A toy robot has a lamp in its chest, and this part covers it: it should look dark when the lamp is off and glow across its whole face when on. It sits on a flat seat, which is the datum, over a 6.2 mm hole; the tip of a 5 mm lamp stands 1.3 mm below the seat. A ring is cemented down over it, with a 14.2 mm opening and, underneath, a recess 16.8 mm across and 1.1 mm deep. The ring's face is 2.7 mm above the seat. Children will press and knock it, and it must not come out. We need 100,000 a year.

Since the ring goes on last, a flange can do all the holding: 16.6 mm across and 1 mm thick, it is trapped in the recess with 0.1 mm to spare in height. No glue comes near the visible face.

The material is smoked polycarbonate with light-diffusing beads in it, moulded in a polished cavity. It stands knocks and hides the lamp when it is off. The body is 14 mm across and domes up to 5 mm, 2.3 mm proud of the ring, so it catches the eye from the side. It is hollowed from behind to leave 1.4 mm at the centre. That keeps the tint even, and the space over the lamp lets its light spread before it meets the lens.

The beads are there because clear polycarbonate does not scatter light: through it the lamp shows as a bright spot about 5 mm across in a face of 14 mm. A matt back alone only widens that spot, since light reaches the edge of the hollow some 62° off the axis and has to turn about as far to meet the eye of someone in front. The beads turn it that far, and as they scatter mostly forward, the smoked lens still looks dark when the lamp is off. To get by with fewer of them, the core of the mould is spark-eroded to a matt finish of about Ra 3 µm over the whole back of the lens, while the cavity stays polished; the sides of the hollow lean 3.6°, enough to draw off it. The middle of the face stays brighter than its edge.

The lamp's designer is asked for a diffused 5 mm lamp, not a clear one with a narrow beam, which would leave the edge of the hollow unlit.

The part in CadQuery (millimetres):

```python
"""Chest lens, of smoked polycarbonate with diffusing beads. Its face is polished, its whole back matt (Ra 3)."""

import math

import cadquery as cq

LENS_D = 14
LENS_FLANGE = 16.6

r = LENS_D / 2


def dome_point(top, x_end, z_end):
    """A point halfway out on the arc that leaves the axis level at height top and ends at (x_end, z_end)."""
    drop = top - z_end
    radius = (x_end**2 + drop**2) / (2 * drop)
    x = x_end / 2
    return (x, top - radius + math.sqrt(radius**2 - x**2))


result = (
    cq.Workplane("XZ")
    .moveTo(0, 5)
    .threePointArc(dome_point(5, r, 2.2), (r, 2.2))
    .lineTo(r, 1)
    .lineTo(LENS_FLANGE / 2, 1)
    .lineTo(LENS_FLANGE / 2, 0)
    .lineTo(r - 1.4, 0)
    .lineTo(r - 1.5, 1.6)
    .threePointArc(dome_point(3.6, r - 1.5, 1.6), (0, 3.6))
    .close()
    .revolve(360, (0, 0, 0), (0, 1, 0))
)
```
